- The job: a stiff base for the seat cushion of a therapy chair, under a patient of 135 kg (1,350 N).
- Datum: the middle of the seat.
- It lies on two steel flanges, each 34 mm wide, from 91 to 125 mm either side of the middle. They run from 87 mm in front to 139 mm behind.
- Each flange has 6.6 mm holes 103 mm from the middle, 72 mm in front and 108 mm behind. They can be reached only from below.
- Foam and a stretched 1 mm cover go over it.
- The frame rises 176 mm behind the middle.
- Yearly need: 300.

Between the flanges the board spans 182 mm. With the whole 1,350 N on its centre line the moment is 1,350 × 182 / 4 = 61 N·m. Counting only the 226 mm that lies over the flanges, 12 mm plywood sees about 11 MPa, which it carries easily.

Plywood is routed to outline and drilled in one set-up, with no tool to pay for. The board is 360 × 334 mm, so its rear edge stays 9 mm clear of the frame. The sides bow outward and the corners have a 69 mm radius, which keeps the stretched cover tight without folds.

The four 7.5 mm holes take M6 tee nuts, pressed in from above before the foam goes on. The screws then come up through the flanges, and the cushion can be removed without opening its cover.

The part in CadQuery (millimetres):

```python
"""Seat board."""

import cadquery as cq

SEAT_SCREWS = [(x, y) for x in (-103, 103) for y in (-145, 35)]
SEAT_SIZE = (362, 336, 16, 10, 70)
SEAT_MID = -73
BOARD_T = 12
VINYL = 1
TNUT_D = 7.5


def pillow(size, depth, inset=0):
    """A board with bowed sides and round corners: width, height, bow of the sides, bow of top and bottom, corner radius."""
    w, h, side_bow, top_bow, radius = size
    shape = cq.Workplane("XY").rect(2 * w, 2 * h).extrude(-depth)
    for side, (reach, bow, chord) in enumerate([(w / 2, side_bow, h / 2 - top_bow), (h / 2, top_bow, w / 2 - side_bow)] * 2):
        arc = round((chord ** 2 + bow ** 2) / 2 / bow)
        disc = cq.Workplane("XY").center(arc - reach, 0).circle(arc - inset).extrude(-depth)
        shape = shape.intersect(disc.rotate((0, 0, 0), (0, 0, 1), 90 * side))
    return shape.edges("|Z").fillet(radius - inset)


size = SEAT_SIZE
holes = [(x, y - SEAT_MID) for x, y in SEAT_SCREWS]

panel = (
    pillow(size, BOARD_T, VINYL)
    .faces(">Z")
    .workplane(origin=(0, 0, 0))
    .pushPoints(holes)
    .hole(TNUT_D)
)

result = panel
```
